Under a drone's hub run two rails that carry its legs and camera. Each rail is a tube of 9.525 mm outside diameter, held at two places. Your part grips it there.

From the rail's axis, the hub plate's underside is 11 mm up and a battery shelf's top face is 11 mm down; both are flat and 2 mm thick. At each place two M3 bolts run vertically through the shelf into the hub, 8.5 mm to either side of the axis. Plate and shelf each have a 2.5 mm locating hole on the axis, and the rail has a 3.1 mm cross hole right through, vertical.

A hard landing on one side levers the frame against both rails and brings up to 174 N to each place on that side, and jolts along the rail must neither slide nor turn it. Bolts are tightened to only 0.3 N m. The same piece should fit above and below the rail, which makes 2,400 a year.

With bolts at only 0.3 N m, friction alone should not be trusted to hold the rail. So a peg, 3 mm across at its root, stands 1.2 mm into the seat and enters the rail's cross hole. It stops both sliding and turning.

The piece is a half saddle in glass-filled nylon, injection moulded, since eight go into every craft. It is 7 mm long, 24 mm wide and fills the 11 mm from axis to plate. Two halves leave 0.4 mm between them, so the bolts clamp the tube. The 174 N spread over 7 × 9.5 mm is about 2.6 MPa.

Above the tube the nylon would be over 6 mm thick and would sink as it cools. Two pockets in the back, 4.2 mm deep, thin it to between 2 and 4 mm. The 3 mm rib between them carries a 2.4 mm pip, which sits in the locating hole. Draft is 1°.

The model, in CadQuery:

```python
"""Rail clamp."""

import math
import cadquery as cq

DRAFT = 1
M3_CLOSE = 3.2
PEG_D = 3
PEG_H = 1.2
SPLIT = 0.2  # half the gap that lets a pair of saddles squeeze
CLAMP_T = 7
CLAMP_RIM = 3.5
PIP_D = 2.4
PIP_H = 1.5
PIP_PITCH = 12
RAIL_D = 9.525
RAIL_CLAMP_H = 11
RAIL_BOLTS = 17
RAIL_CORE = (3, 3.5)
RAIL_CORE_PITCH = 6.5
LEAD_IN = 0.4


def tan(degrees):
    return math.tan(math.radians(degrees))


def saddle(tube_d, height, bolts, pips):
    """Half of a tube clamp: the tube lies along X, the back is at z = height."""
    outline = cq.Sketch().rect(CLAMP_T, bolts + 2 * CLAMP_RIM).vertices().fillet(3)
    tube = cq.Workplane("YZ").circle(tube_d / 2).extrude(CLAMP_T, both=True)
    # each pip is rooted PIP_H deep in the back
    cone = cq.Solid.makeCone(
        PIP_D / 2 + PIP_H * tan(DRAFT),
        PIP_D / 2 - PIP_H * tan(DRAFT),
        2 * PIP_H,
        pnt=cq.Vector(0, 0, -PIP_H),
    )
    pip = cq.Workplane(obj=cone).faces(">Z").edges().chamfer(LEAD_IN).val()
    clamp = (
        cq.Workplane("XY", origin=(0, 0, SPLIT))
        .placeSketch(outline)
        .extrude(height - SPLIT, taper=DRAFT)
        .cut(tube)
        .union(
            cq.Workplane("XY", origin=(0, 0, height))
            .rarray(1, PIP_PITCH, 1, pips)
            .eachpoint(lambda loc: pip.moved(loc), True)
        )
    )
    for y in (-bolts / 2, bolts / 2):
        clamp = clamp.cut(
            cq.Workplane(
                obj=cq.Solid.makeCone(
                    M3_CLOSE / 2 + height * tan(DRAFT), M3_CLOSE / 2, height, pnt=cq.Vector(0, y, 0)
                )
            )
        )
    return clamp


peg = cq.Solid.makeCone(
    PEG_D / 2 - 0.1, PEG_D / 2, PEG_H + 0.5, pnt=cq.Vector(0, 0, RAIL_D / 2 - PEG_H)
)
cores = (
    cq.Sketch()
    .push([(0, -RAIL_CORE_PITCH / 2), (0, RAIL_CORE_PITCH / 2)])
    .rect(*RAIL_CORE)
    .reset()
    .vertices()
    .fillet(1)
)
core = (
    cq.Workplane("XY", origin=(0, 0, RAIL_CLAMP_H))
    .placeSketch(cores)
    .extrude(RAIL_D / 2 + 2 - RAIL_CLAMP_H, taper=DRAFT)
)

result = saddle(RAIL_D, RAIL_CLAMP_H, RAIL_BOLTS, pips=1).union(cq.Workplane(obj=peg)).cut(core)
```
